In the air unit of a rehabilitation glove, one chamber links eight valves, a relief valve and a pressure sensor. Datum: middle of the chamber's front face, at the valves' axis; x along the row, y to the rear, z up, in mm.

- Eight valve nipples face it at 13 pitch, x -45.5 to 45.5, z 0. The valve heads end at y -13. Hoses of 6 outside and 3.5 bore, 12 long, bridge the gap.
- Two screw bosses for 2.9 screws: x ±55.5, y 4, tops at z -1.
- An ABS lid carries the relief valve and closes the rear, at y 8. Its tongue is 96.6 x 6.6, corners R1.3, 2 long; the joint must be airtight.
- The sensor's hose, 2.5 bore, rises vertically at x 45.5.
- Pressure: -0.6 to 1.2 bar.
- Needed: 20,000 a year.

A closed chamber cannot be moulded in one, but the lid allows an open trough. It is injection-moulded in ABS, the lid's own material, so the two can be solvent-cemented.

The body is 100 x 10 x 8 mm with 1.6 mm walls. The trough is 6.8 mm high, and at 1.2 bar its front wall sees 0.12 x 6.8² / (2 x 1.6²) = 1.1 MPa, so the walls follow from moulding and not from strength.

The mould parts along the axis of the eight barbs, which puts the 2 mm screw ears in the same plane. One slide from the rear forms the trough and the barbs' bores together, so the trough has 1° of draft and the bores widen inward from 1.85 mm. The barbs are 4.7 mm over their crests, to stretch the 3.5 mm hoses.

The sensor's pipe stands upright on the trough, in the mould's opening direction. It is plain and 3 mm wide, a push fit in the 2.5 mm hose.

The part in CadQuery (millimetres):

```python
"""Manifold. A trough with a nipple for each valve, and an upright pipe for the sensor's hose. Its origin lies in the front face"""

import math
import cadquery as cq

DRAFT = 1
BARB_L, BARB_SHANK, BARB_CREST, BARB_WAY = 6, 0.55, 0.95, 1.85  # shank and crest widen a tube's bore by these shares of its wall
TUBE_D, TUBE_BORE = 6, 3.5  # the hoses in the unit
SCREW_D = 2.9
EAR_T, EAR_REACH = 2, 3.5  # under a screw's head, and past its middle
CHANNELS = 5
VALVE_PITCH = 13
VALVE_X = [-63 + VALVE_PITCH * k for k in range(CHANNELS + 3)]  # suction, pressure, release, then one for each digit
RACK_X = (VALVE_X[0] - 10, VALVE_X[-1] + 10)  # the manifold's screws
MANIFOLD_L = 100
MANIFOLD_D = 8
MANIFOLD_H = 10
MANIFOLD_WALL = 1.6
MANIFOLD_X = sum(RACK_X) / 2
SENSOR_PIPE = 3
SENSOR_BORE = 1


def turned(*corners):
    """A solid of revolution about y, from corners as (length towards the front, radius)."""
    return cq.Workplane("XY").polyline([(r, -z) for z, r in corners]).close().revolve(360, (0, 0, 0), (0, 1, 0))


def barb(bore=TUBE_BORE, outside=TUBE_D):
    """A barbed nipple towards the front for a tube of these diameters. Its root is sunk in the wall that carries it"""
    wall = (outside - bore) / 2
    crest, shank, tip, waist = (bore + BARB_CREST * wall) / 2, (bore + BARB_SHANK * wall) / 2, bore / 2 + 0.1, 0.7 * BARB_L
    return turned((-0.5, 0), (-0.5, crest), (0, crest), (waist, shank), (waist, crest), (waist + 0.3, crest), (BARB_L, tip), (BARB_L, 0))


def barb_bore(depth, flare=0.01):
    """Its bore, from the tip to this depth under the origin. It widens inward."""
    narrow, length = BARB_WAY / 2, BARB_L + depth
    return turned((-depth, 0), (-depth, narrow + flare * length), (BARB_L, narrow), (BARB_L, 0))


def ridged(width, high, depth):
    """A slab from y = 0 to this depth, whose front face falls away from the parting plane z = 0 by the draft."""
    lean = high / 2 * math.tan(math.radians(DRAFT))
    section = [(0, 0), (lean, high / 2), (depth, high / 2), (depth, -high / 2), (lean, -high / 2)]
    return cq.Workplane("YZ").polyline(section).close().extrude(width / 2, both=True)


def eared(reach, width):
    """A web in the parting plane, from y = 0 to this width, with a screw hole this far to each side."""
    return (
        cq.Workplane("XY", origin=(0, width / 2, 0))
        .box(2 * (reach + EAR_REACH), width, EAR_T)
        .edges("|Z")
        .fillet(2)
        .cut(
            cq.Workplane("XY", origin=(0, width / 2, 0))
            .pushPoints([(-reach, 0), (reach, 0)])
            .circle(SCREW_D / 2 + 0.2)
            .extrude(EAR_T, both=True)
        )
    )


def manifold_body(depth):
    return ridged(MANIFOLD_L, MANIFOLD_H, depth).edges("|Y").fillet(3)


def manifold_mouth():
    """The trough's opening."""
    return (
        cq.Sketch()
        .rect(MANIFOLD_L - 2 * MANIFOLD_WALL, MANIFOLD_H - 2 * MANIFOLD_WALL)
        .vertices()
        .fillet(3 - MANIFOLD_WALL)
    )


MANIFOLD_NIPPLES = [(x - MANIFOLD_X, 0, 0) for x in VALVE_X]
SENSOR_TAP = cq.Vector(VALVE_X[-1] - MANIFOLD_X, MANIFOLD_D / 2 + 0.5, MANIFOLD_H / 2)  # stands on top of the trough


def manifold_room():
    """The trough's inside, with the nipples' bores."""
    room = (
        cq.Workplane("XZ", origin=(0, MANIFOLD_D, 0))
        .placeSketch(manifold_mouth())
        .extrude(MANIFOLD_D - MANIFOLD_WALL, taper=DRAFT)
    )
    for place in MANIFOLD_NIPPLES:
        room = room.union(barb_bore(MANIFOLD_WALL).translate(place))
    return room


manifold = manifold_body(MANIFOLD_D).union(eared(RACK_X[1] - MANIFOLD_X, MANIFOLD_D))
for place in MANIFOLD_NIPPLES:
    manifold = manifold.union(barb().translate(place))

pipe = cq.Solid.makeCone(
    SENSOR_PIPE / 2 + 0.1,
    SENSOR_PIPE / 2,
    BARB_L + MANIFOLD_WALL / 2,
    pnt=SENSOR_TAP - cq.Vector(0, 0, MANIFOLD_WALL / 2),
)
pipe_bore = cq.Solid.makeCone(
    SENSOR_BORE / 2,
    SENSOR_BORE / 2 + 0.1,
    BARB_L + MANIFOLD_WALL + 0.5,
    pnt=SENSOR_TAP - cq.Vector(0, 0, MANIFOLD_WALL + 0.5),
)

result = manifold.union(pipe).cut(pipe_bore).cut(manifold_room())
```
